Five air valves are to stand in a row along the outside of a welding bench's steel top beam. Design what carries them; it will be welded to the beam.

Along the beam, from the row's middle, the valves stand at -265, -110, 10, 130 and 250 mm. Each is held from above by two M4 screws, 22 mm apart square to the beam and 13 mm to the left of the valve's middle.

- The four right-hand valves have one coil. They reach 39 mm from their middle toward the beam, and should stand 45 mm out from its face.
- The left-hand valve has a coil at each end and reaches 76 mm toward the beam.
- The valves weigh about 1.3 kg together; hoses pull on them lightly.
- A fitter works from above only.
- Needed: 60 a year.

A flat strip welded along one edge is enough for 1.3 kg, so there are no brackets. It is laser cut from 8 mm S235. M4 gets eleven turns of thread in it, and the fitter needs no nuts underneath.

The strip is 630 mm long and 80 mm wide. The four single valves stand 45 mm from the beam, which leaves 6 mm between their ends and the steel.

The double-coil valve can't stand in that line: it reaches 76 mm inward and would run into the beam. I move its middle to 80 mm, which leaves about 4 mm. Its outer screw then lies 91 mm out, beyond the strip. An ear 60 mm wide and 22 mm deep carries it there; widening the whole shelf would only put more steel in the way.

The ten threads are tapped in a jig, and the edges are brushed because the piece is too long to tumble.

The part in build123d (millimetres):

```python
"""Valve shelf.

The origin is the middle of the strip's underside. x runs along the beam, from the same zero as the valves' places in the brief;
the beam's face lies at y = 40, and the valves stand out from it toward -y.
SHELF_AT, VALVE_X and VALVE_Y are places on the bench: x from its end, y from its middle line, and the shelf's height over the floor.
"""

import math
from typing import NamedTuple
from build123d import *

UP = Vector(0, 0, 1)
FRONT = Vector(1, 0, 0)
PITCH = {3: 0.5, 4: 0.7, 5: 0.8, 6: 1, 8: 1.25, 10: 1.5, 12: 1.75, 16: 2, 20: 2.5}
CLEAR = {3: 3.4, 4: 4.5, 5: 5.5, 6: 6.6, 8: 9, 10: 11, 12: 13.5, 16: 18}
COUNTERBORE = {3: 6.5, 4: 8, 5: 10, 6: 11, 8: 15, 10: 18, 12: 20, 16: 26}
LEAD_IN = 0.5  # chamfer on seats and spigots
EDGE_BREAK = 0.25  # on cut edges that a hand meets
FRAME_W = 400
SHELF, SHELF_AT, SHELF_EAR = (630, 80, 8), (1925, 772), (60, 22)
VALVE_X, VALVE_Y, VALVE_HOLES = (1660, 1815, 1935, 2055, 2175), (-280, -245, -245, -245, -245), (22, -13)


class Cut(NamedTuple):
    """Like features, cut square into a face whose outward normal is `way`."""
    kind: str  # drilled, tapped, reamed, bored or faced
    spots: list
    way: Vector
    d: float  # a faced seat may be (length, width)
    depth: float
    through: bool = True
    head: float = 0  # counterbore
    sink: float = 0
    above: float = 0  # what stands over the face is taken off up to here
    cored: float = 0  # the opening that is there before
    fine: float = 0  # the pitch of a fine thread


def plane(spot, way=UP):
    way = Vector(way).normalized()
    across = UP if abs(way.X) > 0.8 else FRONT
    return Plane(spot, x_dir=across - way * across.dot(way), z_dir=way)


def at(spot, way=UP, turn=0):
    return plane(spot, way).location * Rot(0, 0, turn)


def grid(xs, ys, zs):
    xs, ys, zs = (v if isinstance(v, (tuple, list)) else (v,) for v in (xs, ys, zs))
    return [Vector(x, y, z) for x in xs for y in ys for z in zs]


def pair(apart, middle=0):
    return middle - apart / 2, middle + apart / 2


def clearance(spots, way, screw, depth, sink=0, above=0):
    return Cut("drilled", [Vector(s) for s in spots], Vector(way), CLEAR[screw], depth, True, COUNTERBORE[screw] if sink or above else 0, sink, above)


def tapped(spots, way, screw, depth, through=False, fine=0):
    return Cut("tapped", [Vector(s) for s in spots], Vector(way).normalized(), screw, depth, through, fine=fine)


def pitch_of(cut):
    return cut.fine or PITCH[cut.d]


def tap_drill(cut):
    return round(cut.d - pitch_of(cut) + 0.01, 1)


SEAT_CORNER = 10.5  # a milled seat's corner radius
REAM_STOCK, REAM_SHORT = 0.2, 0.6  # what a reamer takes on the diameter, and how far it stops short of the drill's cone


def cutter(cut):
    """The room that one feature takes, under z = 0."""
    r, point = (0, 0) if isinstance(cut.d, tuple) else (cut.d / 2, math.tan(math.radians(31)))
    if not r:
        with BuildPart() as room:
            with BuildSketch():
                RectangleRounded(*cut.d, SEAT_CORNER)
            extrude(amount=cut.above)
        return room.part
    if cut.kind == "faced":
        wall = [(r, cut.above), (r, 0), (0, 0)]
    elif cut.kind == "bored":
        wall = [(r + LEAD_IN, 0), (r, -LEAD_IN), (r, -cut.depth), (0, -cut.depth)]
    elif cut.kind in ("tapped", "reamed") and not cut.through:
        core, floor = (tap_drill(cut) / 2, -cut.depth - 3 * pitch_of(cut)) if cut.kind == "tapped" else (r - REAM_STOCK / 2, -cut.depth - REAM_SHORT)
        wall = [(r, 0), (r, -cut.depth), (core, -cut.depth), (core, floor), (0, floor - core * point)]
    else:
        mouth = [(cut.head / 2, cut.above), (cut.head / 2, -cut.sink), (r, -cut.sink)] if cut.head else [(r, 0)]
        wall = [*mouth, (r, -cut.depth), (0, -cut.depth - r * point * (not cut.through))]
    with BuildPart() as room:
        with BuildSketch(Plane.XZ):
            Polygon((0, wall[0][1]), *wall, align=None)
        revolve()
    return room.part


def machine(*cuts):
    """Takes the features out of the piece that is being built."""
    for cut in cuts:
        room = cutter(cut)
        with Locations(*[at(spot, cut.way) for spot in cut.spots]):
            add(room, mode=Mode.SUBTRACT)


def plate(length, width, t, *cuts, corner=0):
    """A flat piece on z = 0, with its holes."""
    with BuildPart() as body:
        with BuildSketch():
            RectangleRounded(length, width, corner) if corner else Rectangle(length, width)
        extrude(amount=t)
        machine(*cuts)
    return body.part


def block(xs, ys, zs, mode=Mode.ADD):
    """Adds a box between the given planes to the piece that is being built."""
    with Locations(tuple(sum(v) / 2 for v in (xs, ys, zs))):
        Box(*(abs(b - a) for a, b in (xs, ys, zs)), mode=mode)


SHELF_Y = -(FRAME_W + SHELF[1]) / 2
VALVE_SCREWS = clearance(grid(pair(VALVE_HOLES[0]), VALVE_HOLES[1], 22), UP, 4, 22)
VALVES = [Pos(x - SHELF_AT[0], y - SHELF_Y, SHELF[2]) * Rot(0, 0, -90) for x, y in zip(VALVE_X, VALVE_Y)]
VALVE_THREADS = tapped([(valve * Pos(s.X, s.Y)).position for valve in VALVES for s in VALVE_SCREWS.spots], UP, 4, SHELF[2], through=True)


def shelf_blank():
    with BuildPart() as shelf:
        add(plate(*SHELF))
        block(pair(SHELF_EAR[0], VALVE_X[0] - SHELF_AT[0]), (-SHELF[1] / 2 - SHELF_EAR[1], 0), (0, SHELF[2]))
        machine(VALVE_THREADS)
    return shelf.part


blank = shelf_blank()
above = -math.inf
shortest = 0

with BuildPart() as body:
    add(blank)
    normals = {}
    for face in body.faces():
        for edge in face.edges():
            normals.setdefault(edge, []).append(face.normal_at(edge @ 0.5))
    sharp = [edge for edge, sides in normals.items() if not edge.is_closed and sides[0].dot(sides[-1]) < 0.5]
    chamfer([edge for edge in sharp if edge.center().Z > above and edge.length > shortest], EDGE_BREAK)

result = body.part
```
